Twelve test tubes stand in a rack inside a glass vacuum tank, each under its own drip outlet. The upper plate of the rack keeps them upright, and the rack is lifted out by it. Positions are from the plate's centre, heights from its underside.

- Tubes of 15 x 100 and 16 x 100 mm, at x = ±14.75, ±44.25, ±73.75 and y = ±14 mm. Their round bottoms rest in conical seats 42 mm below.
- The tubes' mouths, 58 mm above, stay within 2 mm of their places. Tubes drop in without aiming.
- Spacers below and posts above, all 14 mm across, clamp the plate at (-90, 0), (90, -18.5) and (90, 18.5). M8 studs 22 mm long come down from the posts; at least 10 mm must reach the spacers.
- Tank inside: 202 x 59 mm, corners 8 mm radius.
- On the tank's end wall at +x, a screw head 18 mm across stands 5 mm into the tank, its centre 32 mm below. The rack's lower plate must clear it on the way down.
- Loaded, the rack weighs about 6 N. It has a narrow stance, so weight high up is unwelcome.
- Methanol, acetonitrile, hexane.
- 500 a year.

A plate this high in a narrow rack should be light. In PP it weighs about 65 g, against 157 in PTFE. It is drilled and milled from 10 mm sheet, 196 x 54 mm, and the studs still reach 12 mm into the spacers.

The tube holes are 16.5 mm. A 16 mm tube has 0.5 mm of play. A 15 mm tube can move 0.75 mm to either side, which shifts its mouth by at most 0.75 x 92/44 = 1.6 mm, inside the 2 mm allowed. One plate therefore serves both sizes. A countersink widens each hole by 1 mm all round and guides the tube in.

Two 18 mm finger holes lie between the rows, 29.5 mm either side of the middle, so an evenly filled rack hangs level from two fingers. They leave 2.1 mm of plate to the nearest countersinks.

The three post holes are 8.2 mm, free for M8. One end has a notch of 23 x 8 mm. The lower plate needs it to clear the screw head; this plate stays above the head and only shares the outline.

The model, in build123d:

```python
"""Tube plate."""

from build123d import *

COLUMNS, PITCH, ROW_GAP = 6, 29.5, 28
FRONT = [((i - (COLUMNS - 1) / 2) * PITCH, -ROW_GAP / 2) for i in range(COLUMNS)]
REAR = [(x, -y) for x, y in FRONT]
PLATE_L, PLATE_W, PLATE_T, PLATE_R = 196, 54, 10, 3
NOTCH_W, NOTCH_DEPTH, NOTCH_R, NOTCH_LEAD = 23, 8, 5, 2  # lets the lower plate clear the screw head, and only this way round
TUBE_HOLE, TUBE_LEAD = 16.5, 1  # for 15 x 100 and 16 x 100 tubes
FINGER_D, FINGERS = 18, [(-PITCH, 0), (PITCH, 0)]  # to lift the rack by
DIMPLE_ANGLE = 120
POST_HOLE = 8.2
POST_X = 90
POST_Y = 18.5
POSTS = [(-POST_X, 0), (POST_X, -POST_Y), (POST_X, POST_Y)]


def make_plate(thickness=PLATE_T):
    """The outline and post holes that the rack's plates share."""
    with BuildPart() as plate:
        with BuildSketch() as outline:
            RectangleRounded(PLATE_L, PLATE_W, PLATE_R)
            with Locations((PLATE_L / 2 - NOTCH_DEPTH + NOTCH_W / 2, 0)):
                RectangleRounded(NOTCH_W, NOTCH_W, NOTCH_R, mode=Mode.SUBTRACT)
            fillet(outline.vertices().group_by(Axis.X)[-1].sort_by(Axis.Y)[1:3], NOTCH_LEAD)
        extrude(amount=thickness)
        with Locations(*POSTS):
            Hole(POST_HOLE / 2)
    return plate.part


hole = TUBE_HOLE
thickness = PLATE_T

with BuildPart() as plate:
    add(make_plate(thickness))
    with Locations(Plane.XY.offset(thickness)), Locations(*FRONT, *REAR):
        CounterSinkHole(hole / 2, hole / 2 + TUBE_LEAD, counter_sink_angle=DIMPLE_ANGLE)
    with Locations(*FINGERS):
        Hole(FINGER_D / 2)

result = plate.part
```
